- Passes 1.8 N m from a motor drive to the soft PFA stem of a valve, while the stem rises 8.6 mm.
- Datum: the stem's shoulder, z = 0, on the stem's axis; the part rests there.
- Stem above it: 12.7 mm round with four flats, 10.95 mm across and 18.1 mm long. One flat has a hole 3.6 mm across, 1.5 deep, at z = 5. PFA yields near 14 MPa.
- Drive: two 5 mm steel pins from above, opposite each other, 15 mm off the axis, reaching below z = 0 at every lift. They may be 0.2 mm out of line.
- Room: posts 25.4 mm from the axis; above z = 14.8, a 40 mm hole.
- Must come off the stem from the side with a hand tool.
- Acid fumes. 2,000 a year.

The stem's flats are the weak link. Each is only 6.4 mm wide, so pressure falls only with length. A 17.5 mm hub brings it to 1,800 / (4 x 17.5 x 3.2² / 3) ≈ 7.5 MPa; the 10 mm disc alone would give 13 MPa. The hub is 20 mm across, well inside the 40 mm hole.

The pins run in 5.5 mm holes, whose 0.25 mm a side absorbs the misalignment. Countersinks on top guide the pins in when the valve is raised. Sharing evenly, each pin carries 60 N.

An M5 dog-point screw comes in from the rim of the 50 mm disc and stands in the stem's hole, so it locks by shape, without squeezing PFA. The pin holes lie 30° off its line, which leaves about 2 mm of metal between them.

Stainless 303 does not suit the fumes: the sulphur that makes it cut freely also lets acid pit it. The part must be made of stainless 316 instead. That lasts longer, but hydrochloric fumes pit it too in time, so look it over at each service. It is turned, the 11 mm square is broached, and the pin holes are reamed.

CAD program (FreeCAD, mm):

```python
"""Coupling. The disc on the stem: it slides up and down the two greased drive pins, and its hub spreads the torque along the square."""

import math

import FreeCAD as App
import Part
from FreeCAD import Vector

STEM_SQUARE = 11
SQUARE_R = 1
COUPLING_D = 50
COUPLING_T = 10
SET_D = 5
SET_CLEAR = 5.5
SET_CLEAR_L = 8
COUPLING_HUB_D = 20
COUPLING_H = 17.5
PIN_R = 15
PIN_ANGLE = 30
PIN_HOLE = 5.5
PIN_SINK = 7
DOWN = Vector(0, 0, -1)


def polar(r, angle, z=0):
    return Vector(r * math.cos(math.radians(angle)), r * math.sin(math.radians(angle)), z)


def slope(length, angle):
    return length * math.tan(math.radians(angle))


PINS = [polar(PIN_R, PIN_ANGLE + a, COUPLING_T) for a in (0, 180)]


def holes(places, into, d, depth, point=False):
    """Holes into a face of the piece that is being built; with a point, they end as a drill leaves them."""
    tools = []
    for place in places:
        # start 1 mm outside the face
        hole = Part.makeCylinder(d / 2, depth + 1, place - into, into)
        if point:
            hole = hole.fuse(Part.makeCone(d / 2, 0, slope(d / 2, 31), place + into * depth, into))
        tools.append(hole)
    return tools


disc = Part.makeCylinder(COUPLING_D / 2, COUPLING_T)
disc = disc.makeChamfer(0.3, [e for e in disc.Edges if isinstance(e.Curve, Part.Circle)])
hub = Part.makeCylinder(COUPLING_HUB_D / 2, COUPLING_H)
hub = hub.makeChamfer(0.3, [e for e in hub.Edges if e.CenterOfMass.z > COUPLING_H - 0.01])
coupling = disc.fuse(hub).removeSplitter()

square = Part.makeBox(STEM_SQUARE, STEM_SQUARE, COUPLING_H, Vector(-STEM_SQUARE / 2, -STEM_SQUARE / 2, 0))
square = square.makeFillet(SQUARE_R, [e for e in square.Edges if e.BoundBox.ZLength > 1])
coupling = coupling.cut(square)

for hole in holes(PINS, DOWN, PIN_HOLE, COUPLING_H):
    coupling = coupling.cut(hole)
for place in PINS:
    # a 90 degree countersink is as deep as its radius
    coupling = coupling.cut(Part.makeCone(PIN_SINK / 2, 0, PIN_SINK / 2, place, DOWN))

rim = Vector(COUPLING_D / 2, 0, COUPLING_T / 2)
inward = Vector(-1, 0, 0)
for hole in holes([rim], inward, SET_D, COUPLING_D / 2) + holes([rim], inward, SET_CLEAR, SET_CLEAR_L, point=True):
    coupling = coupling.cut(hole)

result = coupling.removeSplitter()
Part.show(result)
```
